Behind each of a granulator's two knife beds, something must close the chamber and carry the means to push two bed knives toward the rotor and hold them there. With the rotor's axis and the machine's middle as datum, the bed's rear face runs from 10 to 60.5 mm below the axis, between two 38 mm thick walls whose outer faces are 422 mm to each side and whose ends are flush with that face; the lid shuts on a plane 50 mm above the axis, and clamp bolts pass 33 mm behind the face. At the rear bed, hinge lugs welded to the walls' outer faces reach out behind the face, 844 mm apart. Lugs welded under both beds reach out behind it too, with their upper edges 60.5 mm below the axis. The knives are 362 mm long, centred 182 mm to each side with their mid-plane level with the axis, travel 2 mm back and 12 mm forward, and may push back with 3.7 kN; their seat is ground before this piece goes on, and 50 are needed a year.

The knives' seat has to be open at the back while it is ground, so this bar is screwed on, not welded. It is S235 flat, 100 x 25 mm and 840 mm long, sawn to length. A bar as long as the walls are apart outside, 844 mm, would have no play between the hinge lugs at the rear. Flat 110 mm wide would end only 0.5 mm above the lugs under the beds, and may be rolled 2 mm over size. The size chosen leaves 2 mm at each end and 10.5 mm below. Its top edge lies level with the walls and gives the lid a straight face to shut on.

Each knife gets two M16 tapped holes at the height of its mid-plane, 126 and 256 mm from the middle, so it can be pushed square. The 25 mm of thread is about one and a half diameters.

From the top edge an M8 hole runs down into each M16 hole. A brass-tipped set screw there locks the adjusting screw and stays below the lid's face.

Eight countersunk M12 screws hold the bar: four into the bed, 32 mm below the axis, and two into the end of each wall. Their heads lie flush, clear of the clamp bolts.

CAD program (FreeCAD, mm):

```python
"""Back bar. x = 0 is the machine's middle, y = 0 the height of the rotor's axis, z = 0 the bed's rear face; y points up, z away from the rotor."""

import FreeCAD as App
import Part
from FreeCAD import Vector

T38 = 38.1
OUTER = 422
HALF = 405
SPLIT = 50
BAR_T = 25
BAR_H = 100  # ends well above the lugs under the beds
BAR_L = 2 * (OUTER - 2)  # 2 mm of play at each end between the hinge lugs
BAR_U = HALF - BAR_T
BAR_V, BAR_X = 32, (-205, -70, 70, 205)
BAR_SCREWS = [(x, -BAR_V) for x in BAR_X] + [(s * (OUTER - T38 / 2), v) for s in (-1, 1) for v in (-BAR_V, BAR_V)]
ADJUST_X, ADJUST_V = (-256, -126, 126, 256), 0
LOCK_U, LOCK_TAP = BAR_U + 9, SPLIT - ADJUST_V - 6  # a brass-tipped screw locks each adjusting screw from above
CLEAR = {6: 6.6, 8: 9, 10: 11, 12: 13.5, 16: 17.5, 20: 22}
SINK = 2.24

bar = Part.makeBox(BAR_L, BAR_H, BAR_T, Vector(-BAR_L / 2, SPLIT - BAR_H, 0))

for x in ADJUST_X:
    bar = bar.cut(Part.makeCylinder(16 / 2, BAR_T, Vector(x, ADJUST_V, 0)))

sink_r = SINK * 12 / 2
for x, y in BAR_SCREWS:
    bar = bar.cut(Part.makeCylinder(CLEAR[12] / 2, BAR_T, Vector(x, y, 0)))
    bar = bar.cut(Part.makeCone(sink_r, 0, sink_r, Vector(x, y, BAR_T), Vector(0, 0, -1)))

for x in ADJUST_X:
    bar = bar.cut(Part.makeCylinder(8 / 2, LOCK_TAP, Vector(x, SPLIT, LOCK_U - BAR_U), Vector(0, -1, 0)))

result = bar
Part.show(result)
```
